Wanted: the foot of a bearing housing that sits on top of a lifting pillar and carries a swinging arm.

1. The housing is a steel tube 150 mm outside. Its lower end is turned to 139.7 mm and passes through this part into the pillar's head. The two are joined for good before the bearing seats are ground.
2. The pillar's head is a 250 mm disc, 20 mm thick, with eight 13.5 mm holes on a 215 mm circle, the first at 22.5 degrees. M12 x 35 screws come up through them from below.
3. An 8 mm dowel stands 12 mm out of the head on the same circle, at 45 degrees.
4. Tilting moment: 3.1 kN m from any direction.
5. The underside must end up square to the bearing axis.

Sixty are needed each year.

Since the screws come up from below, I put the threads in this part, which saves loose nuts on top. An M12 x 35 screw spends 20 mm in the pillar's head and has 15 mm left. A 20 mm plate takes that with 5 mm to spare. The worst screw carries about 4 × 3,070 / (8 × 0.215) = 7.1 kN, which is modest for M12.

The disc is laser-cut from S235, which welds readily, and matches the head's 250 mm. Its 140.4 mm bore slips over the housing's turned end, and the housing's shoulder rests on the top face for welding.

Welding pulls a plate out of flat, so the underside is faced afterwards, square to the bearing seats. The disc is cut from 22 mm plate for this, and facing leaves the 20 mm drawn. The eight threads and the 8 mm dowel hole are made in the same state. The dowel hole goes right through, midway between two screws.

CAD program (CadQuery, mm):

```python
"""Slew flange."""

import math
import cadquery as cq

DOWEL_D = 8
LEAD_IN = 1
PLATE_T = 20
FLANGE_D, FLANGE_CIRCLE, FLANGE_SCREWS, FLANGE_START, FLANGE_DOWEL = 250, 215, 8, 22.5, 45
SLEW_STEP = 140
WELD_PLAY = 0.4


def polar(radius, angle, z=0):
    return (radius * math.cos(math.radians(angle)), radius * math.sin(math.radians(angle)), z)


def below(x, y):
    """A place on the underside of a plate, looking out of it."""
    return cq.Plane(origin=(x, y, 0), xDir=(1, 0, 0), normal=(0, 0, -1))


HUB_DOWEL = polar(FLANGE_CIRCLE / 2, FLANGE_DOWEL)[:2]

flange = (
    cq.Workplane("XY")
    .circle(FLANGE_D / 2)
    .circle((SLEW_STEP + WELD_PLAY) / 2)
    .extrude(PLATE_T)
    .faces(">Z")
    .workplane(origin=(0, 0, PLATE_T))
    .polarArray(FLANGE_CIRCLE / 2, FLANGE_START, 360, FLANGE_SCREWS)
    .hole(12)
)

result = (
    cq.Workplane(below(*HUB_DOWEL))
    .add(flange.val())
    .pushPoints([(0, 0)])
    .cskHole(DOWEL_D, DOWEL_D + LEAD_IN, 90)
)
```
